Frame of a prosthetic right hand. Datum: wrist seam centre; X to fingers, Y to thumb, Z out of the back; mm.

- Wrist bolt, entered from inside: the palm turns on its Ø26 band, which ends at X 17.3 in a Ø33 × 3 flange. A Ø45 × 2.8 cover closes the wrist face over a sprung lock button, 26 wide, to X 10; it hands over 2 N m.
- Knuckles: index (128, 22, 3), middle (130, −2, 5), ring (126, −23.5, 5), little (121, −44, 2), rolled 14°, then yawed 9, 11, 10, 4°. Thumb (83, 48, −25.5), turned 16° about Z, 50° about Y, −120° about X.
- Tongues 9 wide, thumb 10, on rubber bars 6.5 × 2 × 18, thumb 20.
- Two floating bars, 7 thick, 46 and 34 long, slide 19 and 15.
- 0.8 cords from all five digits, 170 N together.
- Back cover: M6 bolts at (55, −24), (101, 24).

Grips 0.5 kg, wet too. 60 yearly, each sized to its wearer.

Sizes change with each wearer, so the palm is printed, in PETG. It is a shell with at least 2.6 mm of wall between its room and the skin, far more under the floor, and an open back, through which the wrist bolt, the floating bars and the cords go in. Between the room and the cover bolts' tapered seats the rim thins to about 1 mm at the top.

It prints standing on its wrist, so the bearing comes out round. Supports grow from the bed and inside the room, whose roofs at X 72 and X 102 to 107 would otherwise hang up to 14 mm out from the floor; these are picked out through the open back. The cord channels are blocked for supports, because nobody could pick one out there.

The bearing is 26.6 mm across for the 26 mm band. Its thrust face lies at X 16.8, which leaves the flange 0.5 mm of play.

Each knuckle is a fork 0.6 mm wider than its tongue. The slots are 6.2 × 1.9 mm, so they squeeze the rubber bars. For index, middle and ring finger they open toward the back cover, and the finger drops in with its bar. The thumb's bar goes in from the side, right through the cheeks.

Cord channels are 2.2 mm wide. The thumb's is one wide curve, because a kink would cost pull. A rubber coat on the gripping faces holds wet things.

The model, in FreeCAD:

```python
"""Palm."""

import math

import FreeCAD as App
import Part
from FreeCAD import Vector

GAP = 0.3  # running clearance between printed faces
PUSH = 0.15  # clearance a side where a piece is only pushed in
LEAD_IN = 0.5
FAR = 90  # reach of cutting sketches
CORD_WAY_D = 2.2
SEAM_X = 136
LOWER_ROWS = ((0, 25.5), (12, 25), (26, 25), (42, 27), (63, 30.5), (87, 33.5), (111, 36), (SEAM_X, 38.5))
END_PLAY = 0.5
BAND_R = 13
BAND_L = 17.3
FLANGE_R = 16.5
BUTTON_W = 26
BUTTON_L = 10
BUTTON_TRAVEL = 1.9
BUTTON_RING_R = 15.6
SPRING_ROOT_Z = 8.5
SPRING_PRELOAD = 0.25
FOOT_AT, FOOT_R, POCKET_Y, POCKET_FLOOR = (17.8, -11.3), 1.3, 19.3, -15.5
KEEL_W, KEEL_Z = 16, -17.5  # under the button's tooth: hands the locked wrist's torque straight to the palm
DISC_R, DISC_T, WEDGE_SIZE = 22.5, 2.8, (2.4, 4, 5)
FLESH = {
    "wrist": ((-10, 0, 0, 25.5), (10, 0, 0, 24.5)),
    "wrist bones": ((20, 14, -4, 17.5), (21, -12, 5, 15.5)),
    "index": ((41, 11, 4, 14.5), (92, 21, 3, 12.5), (127, 22.5, 1.5, 11.8), (146, 25.5, -2, 10)),
    "middle": ((41, -2, 5, 14), (92, -2, 5, 12), (130, -2, 4, 11), (146, 2, 3, 9.5)),
    "ring": ((46, -6, 2, 14), (92, -18, 3, 12), (126, -23, 4, 10.5), (146, -19, 5, 9)),
    "little": ((40, -14, -6, 15.5), (100, -37, 2, 13.5), (121, -43.5, 1, 10.3), (146, -42, 4, 9)),
    "back": ((66, 8, 6, 8), (100, 11, 6, 7.5), (102, -10, 6, 7.5), (100, -28, 5, 7.5), (70, -17, 4, 8)),
    "ball of the thumb": ((41, 14, -10, 16.5), (82, 48, -24.5, 13.5), (90, 50, -33.5, 13)),
    "web": ((87, 45, -18, 9), (101, 34, -9, 11), (118, 26, -4, 9.5)),
    "saddle": ((52, 18, -4, 13), (80, 29, -8, 13)),
    "pads": ((113, 14, -6, 8), (108, -34, -5, 8)),
    "hollow": ((42, 0, -9, 14), (100, -12, -4, 10)),
    "thumb muscle": ((54, 10, -10, 10), (100, 10, -4, 9.5)),
    "heel": ((58, -12, -8, 9.5), (104, -24, -4, 8.5), (110, -1, -4.5, 8.5), (66, 3, -8, 9)),
}
BLEND, SKIN_L, SKIN_STEP, SKIN_POINTS = 3.5, 141, 3, 72
SKIN_LEAN, SKIN_LEAN_L, SKIN_LEAN_WAY = 0.85, 148, (0.7, -0.7)  # the sections lean with the thumb
COVER_X, PARTING_Z, HAND_WALL, ROOM_L = 33, 5, 2.6, 120
ROOM = ((37, 24), (72, 27), (72, 15.5), (107, 15.5), (107, -22), (102, -43), (88, -43), (55, -29), (55, -19), (37, -19))
FLOOR_Z, BOLT_WAY_X, BOLT_WAY_LIFT = -9, (60, 79), 4.5
PALM_BOLTS, PALM_THREAD, PALM_BOSS_R = ((55, -24), (101, 24)), (6, 1), 8  # ISO metric M6
PALM_HEAD_D = 9
PALM_HEAD_Z = -10
PILOT_R, PILOT_L, PILOT_TAPER = 6.9, 9, 15
BALANCE_Z = -2.5
PRIMARY_AT = (100, -10)
PRIMARY_SPAN = 32
LOOP_R = 4
THUMB_CORD_IN, THUMB_CORD_WAY = (72, 20, -3.5), (-4, -1.5, 0.5)


class Digit:
    def __init__(self, at, yaw, pitch, size):
        self.at, self.yaw, self.pitch, self.size = at, yaw, pitch, size


class Knuckle:
    def __init__(self, close, back, cheek, tongue, stop, slot):
        self.close, self.back, self.cheek = close, back, cheek
        self.tongue, self.stop, self.slot = tongue, stop, slot


class Hinge:
    def __init__(self, length, grip, free):
        self.length, self.grip, self.free = length, grip, free


DIGITS = {
    "thumb": Digit((83, 48, -25.5), 16, -4, 1.06),
    "index": Digit((128, 22, 3), 9, 16, 1),
    "middle": Digit((130, -2, 5), 11, 4, 0.96),
    "ring": Digit((126, -23.5, 5), 10, -2, 0.94),
    "little": Digit((121, -44, 2), 4, -9, 0.86),
}
FINGERS = list(DIGITS)[1:]
FINGER_ROLL, THUMB_DIP, THUMB_ROLL = 14, 50, -120
CORD_DEPTHS = {"thumb": 10, "index": 9.5, "middle": 9.2, "ring": 9, "little": 8.2}
FINGER_BASE = Knuckle(75, 5, 11.5, 9, 10, 32)
THUMB_BASE = Knuckle(55, 5, 12, 10, 11, 45)
SWALLOW_R, SWALLOW_L = 7.5, 1.2  # the swallow tail of each base segment
TONGUE_R, NOTCH_REACH, PAD_ROOM = 5.8, 30, 13
LANES = {"thumb": (-13, 20), "index": (-12, 12), "middle": (-12.5, 12.5), "ring": (-11.5, 11.5), "little": (-22, 12)}  # the hand's width that each digit sweeps
WEB_SIDES = {"thumb": (-50, (-20, 0)), "index": (-85, (0, 24))}  # the cheeks beside the thumb's web are round from this angle on
HINGE_W, HINGE_T = 6.5, 2
HINGES = {"Finger hinge": Hinge(18, 2, 5.6), "Thumb hinge": Hinge(20, 4, 5.4)}
HINGE_SQUEEZE = (0.3, 0.1)
FUNNEL_W, FUNNEL_T, FUNNEL_L = 7.2, 5.2, 2.2
FROM_THE_SIDE = {"thumb": (-20, 20), "little": (-20, 0)}  # where the base hinge's slot runs right through
SEAT_X, SEAT_Y, SEAT_Z = (-13, -5, 3.5, 6.5), (5.6, 10, 7.5), 2.8
X, Y, Z = Vector(1, 0, 0), Vector(0, 1, 0), Vector(0, 0, 1)


def polar(radius, angle, centre=(0, 0)):
    return (centre[0] + radius * math.cos(math.radians(angle)), centre[1] + radius * math.sin(math.radians(angle)))


def turned(point, angle, centre=(0, 0)):
    u, v = point[0] - centre[0], point[1] - centre[1]
    return polar(math.hypot(u, v), math.degrees(math.atan2(v, u)) + angle, centre)


def outline(*points):
    """A face through these corners."""
    corners = [Vector(x, y, 0) for x, y in points]
    return Part.Face(Part.makePolygon(corners + corners[:1]))


def arched(top, *points):
    """A face through these corners, closed by an arc over the top."""
    corners = [Vector(x, y, 0) for x, y in points]
    arc = Part.Arc(corners[-1], Vector(top[0], top[1], 0), corners[0]).toShape()
    return Part.Face(Part.Wire(Part.makePolygon(corners).Edges + [arc]))


def sector(start, end, reach=FAR):
    return outline((0, 0), *(polar(reach, start + (end - start) * k / 8) for k in range(9)))


def disc(radius):
    return Part.Face(Part.Wire(Part.Circle(Vector(0, 0, 0), Z, radius).toShape()))


def placed(shape, frame):
    return shape.transformed(frame.toMatrix())


def across(profile, y0, y1):
    """A side profile, drawn in X and Z, as a solid from y0 to y1."""
    frame = App.Placement(Vector(0, y0, 0), App.Rotation(X, 90))
    return placed(profile, frame).extrude(Vector(0, y1 - y0, 0))


def upright(profile, x):
    """A profile drawn in Y and Z, standing at x."""
    return placed(profile, App.Placement(Vector(x, 0, 0), App.Rotation(Vector(1, 1, 1), 120)))


def outside(x, y, z):
    """How far a point lies outside the flesh of the hand."""
    total = 0
    for balls in FLESH.values():
        gaps = []
        for (ax, ay, az, ar), (bx, by, bz, br) in zip(balls, balls[1:]):
            u, v, w = bx - ax, by - ay, bz - az
            t = min(max(((x - ax) * u + (y - ay) * v + (z - az) * w) / (u * u + v * v + w * w), 0), 1)
            gaps.append(math.hypot(x - ax - t * u, y - ay - t * v, z - az - t * w) - ar - t * (br - ar))
        total += math.exp(-min(gaps) / BLEND)
    return -BLEND * math.log(total)


def on_section(station, point):
    lean = SKIN_LEAN * math.sin(math.pi * station / SKIN_LEAN_L) ** 2
    return (station + lean * (SKIN_LEAN_WAY[0] * point.real + SKIN_LEAN_WAY[1] * point.imag), point.real, point.imag)


def settled(station, point, wall):
    """A point y + iz of a section, drawn onto the skin, or onto the inside of its wall."""
    for _ in range(30):
        here, beside, above = (outside(*on_section(station, point + step)) + wall for step in (0, 0.1, 0.1j))
        if abs(here) < 0.01:
            break
        slope = complex(beside - here, above - here) * 10
        point -= slope / abs(slope) * max(min(here / abs(slope), 1.5), -1.5)
    return point


def spread(ring):
    """The points of a ring, slid the shortest way to even spacing."""
    count, closed = len(ring), ring + ring[:1]
    run = [0]
    for a, b in zip(closed, closed[1:]):
        run.append(run[-1] + abs(b - a))
    step = run[-1] / count
    lag = sum(run[k] - k * step for k in range(count)) / count
    points = []
    for k in range(count):
        s = (lag + k * step) % run[-1]
        i = max(j for j in range(count) if run[j] <= s)
        points.append(closed[i] + (closed[i + 1] - closed[i]) * (s - run[i]) / (run[i + 1] - run[i]))
    return points


def loop_through(points):
    curve = Part.BSplineCurve()
    curve.interpolate(
        Points=[Vector(*point) for point in points],
        PeriodicFlag=True,
        Parameters=[float(k) for k in range(len(points) + 1)],
    )
    return Part.Wire(curve.toShape())


def hand_skin(wall=0, length=SKIN_L):
    """The hand without its digits, lofted through sections of the flesh; with wall, the room inside it."""
    ring, sections = [complex(*polar(LOWER_ROWS[0][1], 250 + 360 * k / SKIN_POINTS)) for k in range(SKIN_POINTS)], []
    for station in range(length + 1):
        ring = [settled(station, point, wall) for point in spread(ring)]
        if station % SKIN_STEP == 0:
            sections.append(loop_through([on_section(station, point) for point in ring]))
    return Part.makeLoft(sections, True, False, False, 8)


def base_joint(name):
    return THUMB_BASE if name == "thumb" else FINGER_BASE


def knuckle_frame(name):
    """On the hand, at a digit's base joint: X out along the hand, Y the axis, Z out of the back."""
    digit = DIGITS[name]
    if name == "thumb":
        turn = App.Rotation(Z, digit.yaw) * App.Rotation(Y, THUMB_DIP) * App.Rotation(X, THUMB_ROLL)
    else:
        turn = App.Rotation(X, FINGER_ROLL) * App.Rotation(Z, digit.yaw)
    return App.Placement(Vector(*digit.at), turn)


def base_frame(name):
    return knuckle_frame(name) * App.Placement(Vector(0, 0, 0), App.Rotation(Y, DIGITS[name].pitch))


def crease(joint, bend):
    """Angles, from the outer piece's axis, of the two faces on the pad side that meet when the joint is closed."""
    middle = bend / 2 - 90
    return middle - joint.close / 2, middle + joint.close / 2


def hinge_slot(angle, length=0):
    """The slot that grips a hinge; length opens it outward."""
    half_w, half_t = (HINGE_W - HINGE_SQUEEZE[0]) / 2, (HINGE_T - HINGE_SQUEEZE[1]) / 2
    return outline(*(turned(p, angle) for p in ((-half_w, -half_t), (half_w + length, -half_t), (half_w + length, half_t), (-half_w, half_t))))


def cheek_funnels(name):
    """On both sides of a joint: they guide a hinge's nose into a slot that stands askew, and leave its waist room to twist.."""
    hinge = HINGES["Thumb hinge" if name == "thumb" else "Finger hinge"]
    throat, mouth = hinge.grip / 2 + hinge.free, 1
    flank = ((throat, (HINGE_T - HINGE_SQUEEZE[1]) / 2), (throat - FUNNEL_L, FUNNEL_T / 2), (mouth, FUNNEL_T / 2))
    profile = upright(outline(*flank, *((y, -z) for y, z in flank[::-1])), -FUNNEL_W / 2)
    funnel = profile.extrude(Vector(FUNNEL_W, 0, 0))
    tilt = App.Rotation(Y, -base_joint(name).slot)
    return [placed(funnel, knuckle_frame(name) * App.Placement(Vector(0, 0, 0), tilt * App.Rotation(Z, side))) for side in (0, 180)]


def cord_mouths(name):
    """Where the cord leaves one face of a joint's crease and enters the other, in the frame of the outer piece."""
    faces = crease(base_joint(name), DIGITS[name].pitch)
    reach = -CORD_DEPTHS[name] / math.sin(math.radians(faces[1]))
    return [Vector(x, 0, z) for x, z in (polar(reach, face) for face in faces)]


def swallow(joint):
    """The round nose of the hand that a base segment's tail stops on."""
    return Part.makeCylinder(SWALLOW_R, NOTCH_REACH + 2, Vector(-joint.stop - SWALLOW_R, 0, -1))


def knuckle_cuts(name):
    """What a digit takes out of the hand: round cheeks, and the fork for its tongue."""
    digit, joint = DIGITS[name], base_joint(name)
    face, half = crease(joint, digit.pitch)[0] - digit.pitch, joint.tongue / 2 + GAP
    closed = -digit.pitch - joint.close
    knee = polar(PAD_ROOM * digit.size / math.sin(math.radians(closed - face)), face)
    swept = outline((0, 0), knee, polar(NOTCH_REACH, closed, knee), (NOTCH_REACH + 5, -5), (NOTCH_REACH, NOTCH_REACH), (0, NOTCH_REACH))
    rear = joint.stop + SWALLOW_L
    stop = outline((1, 0), (1, NOTCH_REACH), turned((-rear, NOTCH_REACH), joint.back), (-rear / math.cos(math.radians(joint.back)), 0))
    fork = across(swept, -half, half).fuse([across(disc(TONGUE_R + GAP), -half, half), across(stop, -half, half)]).removeSplitter()
    fork = fork.cut(placed(swallow(joint), App.Placement(Vector(0, 0, 0), App.Rotation(Y, -joint.back))))
    cuts = [across(swept.cut(disc(joint.cheek)), *LANES[name]), fork]
    if name in WEB_SIDES:
        start, side = WEB_SIDES[name]
        cuts.append(across(sector(start, 80, NOTCH_REACH).cut(disc(joint.cheek)), *side))
    return [placed(cut, knuckle_frame(name)) for cut in cuts]


def hand_blank():
    """Palm and cover as one, with the five forks and the room for the balance bars."""
    bosses = []
    for x, y in PALM_BOLTS:
        out = math.copysign(PALM_BOSS_R, y)
        left, right = x - PALM_BOSS_R, x + PALM_BOSS_R
        bosses.append(arched((x, y - out), (right, y), (right, y + 3 * out), (left, y + 3 * out), (left, y)))
    room = outline(*ROOM).cut(bosses).extrude(Vector(0, 0, FAR)).translated(Vector(0, 0, FLOOR_Z))
    room = room.common(hand_skin(HAND_WALL, ROOM_L))
    blank = hand_skin()
    for name in DIGITS:
        for cut in knuckle_cuts(name):
            blank = blank.cut(cut)
    return blank.cut(room)


def cover_zone():
    """All that is the cover's. The parting steps to the top of each knuckle hinge, and dips round each bolt as a pilot."""
    zone = Part.makeBox(2 * FAR - COVER_X, 2 * FAR, FAR - PARTING_Z, Vector(COVER_X, -FAR, PARTING_Z))
    rear, knee, brow, front = SEAT_X
    fork, cheek, nose = SEAT_Y
    side = ((rear, fork), (knee, cheek), (brow, cheek), (front, nose))
    seat = outline(*side, *((x, -y) for x, y in side[::-1])).translated(Vector(0, 0, SEAT_Z))
    above = seat.extrude(Vector(0, 0, 2 * PARTING_Z - SEAT_Z))
    below = seat.extrude(Vector(0, 0, -2 * PARTING_Z - SEAT_Z))
    for name in FINGERS:
        zone = zone.fuse(placed(above, knuckle_frame(name))).cut(placed(below, knuckle_frame(name)))
    # The little finger's outer cheek is too slim to split: it stays with the palm
    outer = Part.makeBox(FAR - rear + 2, FAR + 1 - FINGER_BASE.tongue / 2, 2 * FAR, Vector(rear - 2, -FAR, -FAR))
    zone = zone.cut(placed(outer, knuckle_frame("little")))
    tip_r = PILOT_R - PILOT_L * math.tan(math.radians(PILOT_TAPER))
    pilots = [Part.makeCone(tip_r, PILOT_R, PILOT_L, Vector(x, y, PARTING_Z - PILOT_L)) for x, y in PALM_BOLTS]
    return zone.fuse(pilots).removeSplitter()


def palm_channel(name):
    """A digit's cord from the crease into the room: straight from a finger, in one wide curve from the thumb."""
    mouth, outer = (base_frame(name).multVec(point) for point in cord_mouths(name))
    if name == "thumb":
        come, go = (mouth - outer).normalize(), Vector(*THUMB_CORD_WAY).normalize()
        start = mouth - come * 1.5
        way = Part.BSplineCurve()
        way.interpolate(Points=[start, Vector(*THUMB_CORD_IN) + go], InitialTangent=come, FinalTangent=go)
        section = Part.Wire(Part.Circle(start, come, CORD_WAY_D / 2).toShape())
        return Part.Wire(way.toShape()).makePipeShell([section], True, False)
    way = Vector(PRIMARY_AT[0], loop_y(name), BALANCE_Z) - mouth
    length = 2 + way.Length * 0.85
    way.normalize()
    return Part.makeCylinder(CORD_WAY_D / 2, length, mouth - way * 2, way)


def loop_y(name):
    k = FINGERS.index(name)
    return PRIMARY_AT[1] + (0.5 - k // 2) * PRIMARY_SPAN + (1 - 2 * (k % 2)) * LOOP_R


def button_ring(grow):
    """The button's outline in Y and Z, without its springs."""
    side, head = BUTTON_RING_R + grow, BUTTON_W / 2 + grow
    return arched((0, -side), (side, 0), (side, 10 + grow), (head, 15 + grow), (head, FAR), (-head, FAR), (-head, 15 + grow), (-side, 10 + grow), (-side, 0))


def wedges(grow):
    """Two tapered pegs behind the wrist cover, which clock it."""
    wide, high, long = WEDGE_SIZE
    ends = ((DISC_T - 1, high / 2 + grow), (DISC_T + 1, high / 2 + grow), (DISC_T + long + 2 * grow, high / 2 - LEAD_IN + grow))
    profile = outline(*ends, *((x, -z) for x, z in ends[::-1]))
    return [across(profile, side * (POCKET_Y + 0.1 - 3 * grow), side * (POCKET_Y + 0.1 + wide + grow)) for side in (1, -1)]


part = hand_blank().cut(cover_zone())

# Wrist: recess for the cover, pocket for the button, bearing, and the bolt's way in from the room
part = part.cut(upright(disc(DISC_R + PUSH), 0).extrude(Vector(DISC_T, 0, 0)))
ramp_y, ramp_z = polar(FOOT_R - SPRING_PRELOAD, -45, FOOT_AT)
side = ((ramp_y + POCKET_FLOOR - ramp_z, POCKET_FLOOR), (POCKET_Y, ramp_z + POCKET_Y - ramp_y), (POCKET_Y, SPRING_ROOT_Z + 2 + GAP))
depth = Vector(BUTTON_L + GAP, 0, 0)
springs = upright(outline(*side, *((-y, z) for y, z in side[::-1])), 0).extrude(depth)
ring = upright(button_ring(GAP), 0).extrude(depth)
keel = Part.makeBox(BUTTON_L + GAP, KEEL_W + 2 * GAP, BAND_R, Vector(0, -KEEL_W / 2 - GAP, KEEL_Z - BUTTON_TRAVEL - GAP))
part = part.cut(springs.fuse([ring, keel]).removeSplitter())
part = part.cut(wedges(PUSH))
thrust, way = BAND_L - END_PLAY, FLANGE_R + GAP
bearing = ((0, BAND_R + GAP), (thrust - LEAD_IN, BAND_R + GAP), (thrust, BAND_R + GAP + LEAD_IN))
profile = outline((0, 0), *bearing, (thrust, way), (BOLT_WAY_X[0], way), (BOLT_WAY_X[0], 0))
part = part.cut(profile.revolve(Vector(0, 0, 0), X, 360))
ramp = upright(disc(way), BOLT_WAY_X[0])
part = part.cut(ramp.extrude(Vector(BOLT_WAY_X[1] - BOLT_WAY_X[0], 0, BOLT_WAY_LIFT)))

# Hinge slots: open to the cover, or through a cheek where the hinge is pushed in from the side
half = HINGES["Finger hinge"].length / 2 + PUSH
for name in FINGERS:
    slot = across(hinge_slot(FINGER_BASE.slot, FINGER_BASE.cheek), 0 if name in FROM_THE_SIDE else -half, half)
    part = part.cut(placed(slot, knuckle_frame(name)))
for name, ends in FROM_THE_SIDE.items():
    part = part.cut(placed(across(hinge_slot(base_joint(name).slot), *ends), knuckle_frame(name)))
part = part.cut([funnel for name in DIGITS for funnel in cheek_funnels(name)])
part = part.cut([palm_channel(name) for name in DIGITS])
for x, y in PALM_BOLTS:
    part = part.cut(Part.makeCylinder(PALM_THREAD[0] / 2 + GAP, FAR, Vector(x, y, PALM_HEAD_Z)))
    part = part.cut(Part.makeCylinder(PALM_HEAD_D / 2 + GAP, 20, Vector(x, y, PALM_HEAD_Z - 20)))

result = part.removeSplitter()
Part.show(result)
```
